A camera held by a single tripod screw tends to turn on its tray, above all when a drone's gimbal points it straight down. This part lies between the two and stops that, without marking the camera. The tray's seat is 72 mm wide and 64 mm long with 6 mm corners; the 6.35 mm screw slides in it along a line 6 mm left of the middle, from 25 to 53 mm ahead of the rear edge. The screw stands 6 mm above the tray, and at least 4 mm of it must enter the camera. Cameras weigh up to 1 kg and change with every hire, and 200 pads are needed a year.

Friction does the work, so I use rubber, and spread it over nearly the whole seat: the further the grip lies from the screw, the better it resists turning. The pad measures 66 x 58, which leaves a 3 mm margin to the tray's edge, so that a camera pushed into place doesn't catch the rim and peel it.

Thickness is a compromise with the screw. At 1.5 mm the rubber evens out small ridges on a camera's base, and 4.5 mm of thread still stands above it.

The slot is 6.6 mm wide and covers the full 28 mm of the screw's travel, so the camera can be moved to balance without lifting the pad.

It is laser cut from self-adhesive sheet. That needs no die, holds the pad while cameras are changed, and makes a worn one quick to replace.

The model, in CadQuery:

```python
"""Camera pad. The origin is on the middle line of the tray's top, 25 mm ahead of its rear edge; +y points forward."""

import cadquery as cq

CAMERA_PAD = 1.5
CAMERA_TRAY = (108, 50)
CAMERA_TRAY_Y = -24
CAMERA_TRAY_CORNER = 6
CAMERA_SEAT, PAD_MARGIN = (72, 64), 3  # the tray's middle reaches further forward than its sides
CAMERA_SLOT, CAMERA_SLOT_WIDTH = (CAMERA_TRAY_Y, 4), 6.6  # ends of the screw's travel, counted like CAMERA_TRAY_Y from the gimbal's tilt axis; the camera slides until it balances
CAMERA_X = -6


def camera_seat(inset, thickness):
    """The middle of the camera tray; it begins at the tray's rear edge."""
    width, length = CAMERA_SEAT
    return (
        cq.Workplane("XY")
        .center(0, (length - CAMERA_TRAY[1]) / 2)
        .rect(width - 2 * inset, length - 2 * inset)
        .extrude(thickness)
        .edges("|Z")
        .fillet(CAMERA_TRAY_CORNER - inset)
    )


def camera_slot(depth):
    rear, front = CAMERA_SLOT
    return (
        cq.Workplane("XY")
        .center(CAMERA_X, (rear + front) / 2 - CAMERA_TRAY_Y)
        .slot2D(front - rear + CAMERA_SLOT_WIDTH, CAMERA_SLOT_WIDTH, 90)
        .extrude(depth)
    )


pad = camera_seat(PAD_MARGIN, CAMERA_PAD).cut(camera_slot(CAMERA_PAD))

result = pad
```
